On each side of a self-driving vehicle a beam shares the load between a drive wheel and a castor, and swings on a pivot between them. Datum: the wheel's axis, 95 mm above the floor; x forward, z up.

The gearmotor's flange bears on the beam's inner face, with an 80 mm pilot 20 mm long and four M6 screws on 100 mm. The tyre begins 28 mm outboard of that face. A pivot hub, 40 mm outside, sits at x = 165, z = -10. The castor's pad takes the beam's nose from x = 310 to 355, with its top at z = 17.

Chassis walls at x = 200 and x = -200, 5 mm thick, have openings from z = -39 to 25. The beam must swing at least 2.5 degrees each way, then stop in the rear opening.

Loads: 1800 N up at the wheel, 1300 N up at x = 400, and 130 N m peak wheel torque. 600 a year, half for each side.

One flat 20 mm plate of S235 does it all: laser cut, then bored and tapped. The plate is as thick as the motor's pilot is long, and leaves 8 mm to the tyre. Every hole goes right through, so the same piece serves left and right.

A 120 mm disc surrounds the 80 mm bore, leaving a 20 mm ring for the M6 threads. Its lowest point stays 35 mm above the floor. Peak torque puts 130 / 0.05 / 4 = 650 N on each screw.

Bending is worst at the pivot: 1800 N x 0.165 m, plus at most the wheel's 130 N m, makes 427 N m. The beam is 54 mm deep there. Even without counting the welded hub, the plate above and below the hole has 5700 mm3, so it sees 75 MPa.

The tail runs back through the rear wall. It is 28 mm high in a 64 mm opening, so it moves 18 mm each way at 370 mm from the pivot, which is 2.8 degrees. So far from the pivot, the stop forces stay small.

The part in CadQuery (millimetres):

```python
"""Rocker."""

import cadquery as cq

SLIP = 0.01
WHEEL_D = 190
AXLE_Z = WHEEL_D / 2
FRONT_CASTOR_H = 102
ROCKER_T = 20
ROCKER_RING = 60
ROCKER_EYE = 27
PIVOT_X, PIVOT_Z = 165, 85
TAIL_Z, TAIL_END, NOSE_END, NOSE_Z = (74, 102), -212, 355, 86
PAD_T, PAD_ROOT = 10, 310  # the front castor's pad
HUB_D = 40
GEAR_PILOT = 80
GEAR_PCD = 100
PAD_TOP = FRONT_CASTOR_H + PAD_T


def make_rocker():
    """The beam, about the wheel's axis, drawn flat with x forward, y up and z through the plate: the tail behind the wheel, then the eye for the hub, and the nose that is let into the castor's pad."""
    low, high = TAIL_Z
    belly = PIVOT_Z - ROCKER_EYE
    side = [(TAIL_END, low), (-180, low), (-30, 62), (30, 44), (85, belly), (PIVOT_X, belly), (PAD_ROOT, 70), (NOSE_END, NOSE_Z), (NOSE_END, PAD_TOP),
            (130, PAD_TOP), (20, 150), (-30, 118), (-180, high), (TAIL_END, high)]
    beam = (
        cq.Workplane("XY")
        .polyline([(x, z - AXLE_Z) for x, z in side])
        .close()
        .extrude(ROCKER_T)
        .edges("|Z and <X")
        .fillet(4)
        .edges(cq.selectors.NearestToPointSelector((130, PAD_TOP - AXLE_Z, ROCKER_T / 2)))
        .fillet(60)
    )
    ring = cq.Workplane("XY").circle(ROCKER_RING).extrude(ROCKER_T)
    return (
        beam.union(ring)
        .faces(">Z")
        .workplane(origin=(0, 0, ROCKER_T))
        .hole(GEAR_PILOT + 2 * SLIP)
        .pushPoints([(PIVOT_X, PIVOT_Z - AXLE_Z)])
        .hole(HUB_D + 0.2)
        .polarArray(GEAR_PCD / 2, 0, 360, 4)
        .hole(6)
    )


result = make_rocker()
```
